A robot's forearm carries the pneumatics for its gripper: about 5 kg of bought units and a terminal box, which need a common base. Positions are (x, y) in mm from the base's middle, y along the forearm.

- Forearm: two raised pads with M8 threads at (±30, 30) and (±30, −150). The tube, 156 mm across, has its crown 12 mm under the pads' faces, so nothing above it can be reached from below.
- Valve unit: screws centred on (58, −62), four M6 on 178 × 100; 194 wide, and reaching from y = −144 to 34. It rests on the base only from y = −128 to 4; beyond that it hangs at least 13 mm above it.
- Terminal box: centre (40, 116), 200 × 144, four M5 on 130 × 90.
- Sensor block: centre (−82, −100), 60 × 128, two M4 116 apart along y.
- Hose coupling: centre (−104, −208), 26 × 68, two M4 58 apart along y.
- A hose and a cable come up near (−138, 222) and must be tied there.
- The weight rides on the arm's far half, with quick starts and stops.
- 1,500 a year.

The units and the tie fill a field of about 305 by 470 mm, so a flat plate of 316 × 490 mm holds them all with little to spare.

Nuts can't be held over the tube, so every unit screws into threads in the plate itself. That sets the thickness: 6 mm gives an M6 screw one diameter of thread. In 5052 aluminium the plate weighs 0.316 × 0.490 × 0.006 × 2,680 = 2.5 kg. Steel of the same thickness would weigh over 7 kg, at a place where weight loads the arm's joints.

Four 9 mm holes take the M8 screws into the pads. Beyond them the plate overhangs by 215 mm at one end, under the terminal box, and its vibration there should be checked on the arm. The valve unit's raised end clears the 8 mm head of the screw at (30, 30) but covers it, so the plate is screwed down before the unit goes on.

Two 6.6 mm holes, 18 mm apart, let a cable tie hold the hose and the cable.

With no bends, the plate is laser-cut with all its holes and then tapped. The corners are rounded by 6 mm.

CAD program (CadQuery, mm):

```python
"""Valve plate."""

import cadquery as cq

CLEARANCE = {3: 3.4, 4: 4.5, 5: 5.5, 6: 6.6, 8: 9, 10: 11, 12: 13.5, 16: 17.5}


def grid(w, h):
    return sorted({(u * w / 2, v * h / 2) for u in (-1, 1) for v in (-1, 1)})


PAD_SPOTS = (585, 765)
PLATE, PLATE_THICK = (316, 490), 6
PLATE_BOLTS = [(x, 615 - y) for y in PAD_SPOTS for x in (-30, 30)]
BOX_AT = (40, 116, 0)
BOX_BOLTS = grid(130, 90)
TIE_SPOT = (-138, 222, 0)
VALVES_AT, INPUTS_AT, COUPLER_AT = (58, -62, 0), (-82, -100, 0), (-104, -208, 0)
VALVE_BOLTS = grid(178, 100)
INPUT_BOLTS, COUPLER_BOLTS = grid(0, 116), grid(0, 58)
CORNER = 6

result = (
    cq.Workplane("XY")
    .box(*PLATE, PLATE_THICK, centered=(True, True, False))
    .translate((0, 0, -PLATE_THICK))
    .edges("|Z")
    .fillet(CORNER)
    # clearance holes
    .faces(">Z").workplane(origin=(0, 0, 0)).pushPoints(PLATE_BOLTS).hole(CLEARANCE[8])
    .faces(">Z").workplane(origin=TIE_SPOT).pushPoints(grid(18, 0)).hole(6.6)
    # tapped holes, through the plate
    .faces(">Z").workplane(origin=BOX_AT).pushPoints(BOX_BOLTS).hole(5)
    .faces(">Z").workplane(origin=VALVES_AT).pushPoints(VALVE_BOLTS).hole(6)
    .faces(">Z").workplane(origin=INPUTS_AT).pushPoints(INPUT_BOLTS).hole(4)
    .faces(">Z").workplane(origin=COUPLER_AT).pushPoints(COUPLER_BOLTS).hole(4)
)
```
